Background: a sewer camera's main lamps sit in a bronze housing and must stay dry at 10 m of water. This sleeve holds one lamp and its glass, and lifts out forwards for service.

Stations from the housing's front face, minus inward:
- Bore 45 mm to -7.7, tapering to 43.5 mm at -10.2, with its floor at -19. A 22 mm pocket in that floor, down to -35, takes the lamp's base and its holder.
- An M5 set screw comes in from the side at -4.5.
- In front, a hood of 53.6 mm bore reaches to +23.
- Lamp: 35 mm reflector, 30 mm long, put in from behind. A 2 mm O-ring on the 33 mm neck behind its rim grips the sleeve's bore and holds it.
- Glass: disc 40 x 3 mm, held by a screwed ring, M44 x 1 and 3.5 mm long.
- Water pressure must tighten the glass's seal, not lift it.

Quantity: 300 a year.

Everything here is round, so the sleeve is turned from C360 brass and blackened against glare. Brass also sits quietly against bronze in water.

The glass goes in from the front onto a ledge with a 32.5 mm opening. Water pushes it with about 105 N onto a 1.5 mm O-ring in that ledge. The M44 x 1 thread ahead of it takes the screwed ring flush with the nose. The nose is 48 mm across, which leaves 2 mm of wall outside the thread, and it ends 5 mm inside the hood.

Behind the shoulder, a 2 mm O-ring at -11.5 seals in the narrow part of the bore. It passes the set screw's hole in the wide part, so the hole's edge cannot cut it. A neck of 41.4 mm, 5.2 mm long, gives the set screw a groove to hold in, and its burr cannot jam the sleeve. A 44.9 mm pilot centres the front.

The 36.1 mm bore takes the lamp with about 0.5 mm all round.

CAD program (CadQuery, mm):

```python
"""Large bezel."""

import cadquery as cq

GROOVE = {2: (2.7, 1.5), 1.5: (2, 1.15)}  # O-ring cord: width and depth of its groove
LEAD_IN = 0.5
LARGE_BEZEL = 48
LARGE_SEAT = 43.5
LARGE_FACE = 47
LARGE_GRUB = (-90, 42.5)
LAMP_RELIEF = 1.5
GLASS_T = 3
GLASS_LEDGE = 2.5
THREAD_RELIEF = (0.3, 1.5)
LARGE_GLASS = (40, 11.5, 35, 32.5)
LARGE_RETAINER = (44, 36, 3.5)
LARGE_NOSE = 18
LARGE_BORE = 36.1
BEVEL = 0.3


def ring_groove(d, seat, z, cord=2):
    """The four corners of an O-ring groove round a spigot of diameter d in a seat, rising along z."""
    width, floor = GROOVE[cord][0], seat - 2 * GROOVE[cord][1]
    return [(d, z - width / 2), (floor, z - width / 2), (floor, z + width / 2), (d, z + width / 2)]


LARGE_RING = -11.5
seat = LARGE_SEAT
lamp_bore = LARGE_BORE
size = LARGE_RETAINER[0]
length = 16
grub = LARGE_GRUB[1] - LARGE_FACE
seal = LARGE_RING
across, end, corner = LARGE_BEZEL, LARGE_NOSE, 1.5

d, pilot, (disc, floor, gasket, window) = seat - 0.1, seat + LAMP_RELIEF - 0.1, LARGE_GLASS
top, ledge, relief, mouth = floor + GLASS_T, floor - GLASS_LEDGE, size + THREAD_RELIEF[0], size + 0.6

# (diameter, z) points
profile = [
    (lamp_bore, -length + LEAD_IN),
    (lamp_bore + 2 * LEAD_IN, -length),
    (d - 2 * LEAD_IN, -length),
    (d, -length + LEAD_IN),
    *ring_groove(d, seat, seal),
    (d, grub - 2.6),
    (d - 2, grub - 2.6),
    (d - 2, grub + 2.6),
    (pilot - 2 * BEVEL, grub + 2.6),
    (pilot, grub + 2.6 + BEVEL),
    (pilot, 0),
    (across, 0),
    (across, end),
    (mouth, end),
    (size, end - (mouth - size) / 2),
    (size, top),
    (relief, top),
    (relief, top - THREAD_RELIEF[1]),
    (disc + 0.5 + 2 * BEVEL, top - THREAD_RELIEF[1]),
    (disc + 0.5, top - THREAD_RELIEF[1] - BEVEL),
    (disc + 0.5, floor),
    (window, floor),
    (window, ledge),
    (lamp_bore, ledge),
]
sleeve = (
    cq.Workplane("XZ")
    .polyline([(diameter / 2, z) for diameter, z in profile])
    .close()
    .revolve(360, (0, 0), (0, 1))
    .faces(">Z")
    .edges(cq.selectors.RadiusNthSelector(-1))
    .fillet(corner)
)

# An O-ring groove under the glass, round the gasket's bore
cord = 1.5
width, depth = GROOVE[cord]
seal_groove = (
    cq.Workplane("XY", origin=(0, 0, floor))
    .circle((gasket + cord + width) / 2)
    .circle((gasket + cord - width) / 2)
    .extrude(-depth)
)

result = sleeve.cut(seal_groove)
```
